A toy robot's turret turns endlessly on its hip body at about 22 rpm. Both are moulded in ABS and must not rub on each other. This part is the bearing between them.

Heights are measured down from the turret's underside.
- Turret journal: 36.0 mm diameter at the top, 35.76 mm at 11.6 mm down, with a 0.8 mm root radius.
- Seat in the hip body: its rim is 1.05 mm down and 41.2 mm across. Its bore is 38.24 mm there and narrows by 0.6 degrees a side.
- A key in that bore stands 0.5 mm inward and is up to 1.4 mm wide.
- A retainer plate turns with the turret, 11.6 mm down. Stay clear of it.
- Thrust: 46 N downward, greased. Friction must stay low.
- Indoor use, some splashed water.
- 200,000 a year.

The bearing has to carry 46 N of thrust and centre a drafted journal, in the 1 mm or so between turret and seat. I mould it in acetal, which slides well on ABS with grease and takes up little water.

A flange 41 mm across and 1 mm thick carries the thrust. Outside the bore's lead-in it has about 183 mm², so the pressure is only 0.25 MPa. The sleeve below has a 1 mm wall. Its bore starts at 36.2 mm and narrows with the journal, which keeps about 0.2 mm of play over the whole height. A 0.9 mm chamfer at the top clears the journal's root radius. That radius reaches 18.8 mm from the axis, or 18.9 mm with all the play on one side, and the flange's flat starts at 19.0 mm. With a 0.6 mm chamfer the flat would start at 18.7 mm, and the turret would ride on the chamfer's edge, up to about 0.02 mm off the flat. The larger chamfer still leaves nearly 0.8 mm of wall at the corner between flange and sleeve.

The sleeve is 0.04 mm smaller than its seat, so it drops in. It is slit on one side, so it can close a little and still go in if it is moulded large. The slit also straddles the key, which stops the bush from turning with the turret. It is 2 mm wide at the top and opens to 3.5 mm at the bottom, so the steel that forms it shuts off on a slope. The sleeve ends 0.5 mm above the retainer.

CAD program (CadQuery, mm):

```python
"""Turret bush. Slit, so that it fits over a key, and can close a little if it is moulded large. Its greased flange bears the 46 N with which the standing legs draw the turret down.
Z runs up, and the turret's underside is at BASE_Z."""

import math
import cadquery as cq

DRAFT, DEEP_DRAFT = 1.0, 0.6  # degrees on short and on long faces
SHUT = 4  # degrees on the edges of notches and windows, along which a mould's halves shut on each other
LEAD_IN = 0.3  # at the mouth of a bore
BAND_Z = 119
RACE_D = 36
BUSH_T = 1
BUSH_KEY = 1.4
BUSH_BORE = RACE_D + 0.2
BASE_Z = 130.4


def taper(length, draft=DRAFT):
    return abs(length) * math.tan(math.radians(draft))


BUSH_TOP = BASE_Z - 0.05
flange_z, foot_z = BUSH_TOP - BUSH_T, BAND_Z + 0.3
flange_r, body_r, bore_r = (RACE_D + 5) / 2, BUSH_BORE / 2 + BUSH_T, BUSH_BORE / 2
mouth_r = bore_r + 3 * LEAD_IN  # clears the journal's root radius, even with all the play on one side
lead_in = 3 * LEAD_IN / (1 - taper(1, DEEP_DRAFT))  # depth at which the 45 degree lead-in meets the drafted bore

bush = (
    cq.Workplane(cq.Plane(origin=(0, 0, 0), xDir=(0.6, 0.8, 0), normal=(0.8, -0.6, 0)))
    .polyline([
        (mouth_r, BUSH_TOP),
        (flange_r, BUSH_TOP),
        (flange_r - taper(BUSH_T), flange_z),
        (body_r, flange_z),
        (body_r - taper(flange_z - foot_z, DEEP_DRAFT), foot_z),
        (bore_r - taper(BUSH_TOP - foot_z, DEEP_DRAFT), foot_z),
        (mouth_r - lead_in, BUSH_TOP - lead_in),
    ])
    .close()
    .revolve(360, (0, 0), (0, 1))
)

slit_top = BUSH_KEY / 2 + 0.3
slit_foot = slit_top + taper(BUSH_TOP - BAND_Z, SHUT)
slit = (
    cq.Workplane("YZ")
    .polyline([(-slit_top, BUSH_TOP), (slit_top, BUSH_TOP), (slit_foot, BAND_Z), (-slit_foot, BAND_Z)])
    .close()
    .extrude(-RACE_D)
)

result = bush.cut(slit)
```
